On a pump's cooling circuit, this part turns the water through 90° from the end of a stainless pipe, 10 mm outside and 7 mm inside, into a brass hose socket. The socket has a 10 mm spigot, 3.5 mm long with a 5.5 mm bore; its axis crosses the pipe's axis 7 mm beyond the pipe's end, and its shoulder stands 7 mm from the pipe's axis. Expect 2 l/min of water at up to 25 °C and 3 bar, and a 50 N tug in any direction at the socket's mouth, 31 mm from the pipe's axis; each pump takes two, which makes 800 a year.

A right-angled joint between two round ends needs little more than a block with two crossing holes. I saw it from 14 mm square brass bar, 19 mm long, so the flat that the socket's shoulder rests on is already there. C360 drills cleanly and takes silver braze.

Both recesses are 10.1 mm across, which leaves 0.05 mm all round for the braze to creep into. The pipe goes in 5 mm. A tug along the pipe tips that joint with 50 × 31 = 1,550 N·mm and shears the lap at 1,550/(π × 5² × 5) = 4 MPa.

The spigot's recess is 3.5 mm deep and ends 0.5 mm short of the 6 mm water bore. More than 0.5 mm deeper, it would break into that bore. The water bore is blind, with 3.5 mm of metal left at its end, so no plug is needed.

The part in build123d (millimetres):

```python
"""Water elbow. The pipe enters along z at z = 0 and ends at z = 5; the socket stands on the +X side, its axis at z = 12."""

from build123d import *

PIPE_D = 10
ELBOW_W, ELBOW_L, ELBOW_LAP, ELBOW_SIDE, WATER_BORE, CROSS_BORE, BRAZE_GAP = 14, 19, 5, 12, 6, 5.5, 0.1
SOCKET_SPIGOT = 10
SOCKET_LAP = 3.5
FLIP = Rot(180, 0, 0)
UP = (Align.CENTER, Align.CENTER, Align.MIN)
ELBOW_MOUTH = Pos(ELBOW_W / 2, 0, ELBOW_SIDE) * Plane.YZ.location

with BuildPart() as part:
    Box(ELBOW_W, ELBOW_W, ELBOW_L, align=UP)
    with Locations(FLIP):
        CounterBoreHole(WATER_BORE / 2, (PIPE_D + BRAZE_GAP) / 2, ELBOW_LAP, ELBOW_SIDE + WATER_BORE / 2 + 0.5)
    with Locations(ELBOW_MOUTH):
        CounterBoreHole(CROSS_BORE / 2, (SOCKET_SPIGOT + BRAZE_GAP) / 2, SOCKET_LAP, ELBOW_W / 2)

result = part.part
```
